The front left leg of a hopper stand. It starts on a level steel shoe, and the foot point on the shoe's top is the datum. The shoe has a 12 mm hole there.

It ends under the level corner of the hopper's frame, 309 mm higher, 58 mm further forward and 117 mm further left. The frame's members there are 30 mm deep tubes.

With a full hopper and a person leaning on the rim, 1.2 kN comes down on this leg. Don't count on the frame to hold its top sideways. Shoe, leg and frame become one welded piece that is dipped in molten zinc, so no closed space may trap air. Lime dust and wash water run down it in service. 60 a year.

The two points are sqrt(58² + 117² + 309²) = 335 mm apart, and the leg leans 23° from upright. A straight length of 30 × 30 × 2 mm S235 tube joins them and matches the frame's depth.

The load stands 131 mm to the side of the foot, so with a free top the bending there is 1.2 kN × 131 mm = 157 N m. As it bends the tube across a corner, that gives about 115 MPa, of 235.

Both ends are sawn level. As the tube leans forward and left at once, this is a compound angle, and both cuts are parallel, so one saw setting serves. Flat ends sit on shoe and frame without gaps and can be welded all round.

An 11 mm hole through one wall, 25 mm from the top, lets air out of the zinc bath. The shoe's hole serves the lower end.

The part in CadQuery (millimetres):

```python
"""Left strut. It is drawn lying down: x runs up the leg from the foot point, and its lower wall, toward -z, faces forward and slightly down on the stand."""

import cadquery as cq

T6 = 6.35
VENT_D, VENT_IN = 11, 25  # a closed tube has a vent near each end for the zinc bath
DECK_Z = 510
HOPPER_X = -500
HOPPER_Z = 855
TUBE = 30
TUBE_WALL = 2
CROSS_X = 223
STRUT_TOP = (HOPPER_X + CROSS_X, 222)
STRUT_FOOT = (-335, 105)
Y = cq.Vector(0, 1, 0)
Z = cq.Vector(0, 0, 1)


def rounded_bar(w, h, radius, start, end):
    return (
        cq.Workplane("YZ", origin=(start, 0, 0))
        .rect(w, h)
        .extrude(end - start)
        .edges("|X")
        .fillet(radius)
    )


def tube(w, h, wall, start, end):
    bore = rounded_bar(w - 2 * wall, h - 2 * wall, wall, start, end)
    return rounded_bar(w, h, 2 * wall, start, end).cut(bore)


STRUT_RUN = cq.Vector(STRUT_TOP[0] - STRUT_FOOT[0], STRUT_TOP[1] - STRUT_FOOT[1], HOPPER_Z - TUBE - DECK_Z - T6)

along = STRUT_RUN.normalized()
strut_frame = cq.Plane(origin=(STRUT_FOOT[0], STRUT_FOOT[1], DECK_Z + T6), xDir=along, normal=along.cross(Y))
level = strut_frame.toLocalCoords(strut_frame.origin + Z)
length = STRUT_RUN.Length

# the space between the level planes at the foot and the top
between = (
    cq.Workplane(cq.Plane(origin=(0, 0, 0), normal=level))
    .rect(2 * length, 2 * length)
    .extrude(STRUT_RUN.z)
)

# through the lower wall of the tube
vent = (
    cq.Workplane("XY", origin=(length - VENT_IN, 0, -TUBE / 2))
    .circle(VENT_D / 2)
    .extrude(5, both=True)
)

result = tube(TUBE, TUBE, TUBE_WALL, -TUBE, length + TUBE).intersect(between).cut(vent)
```
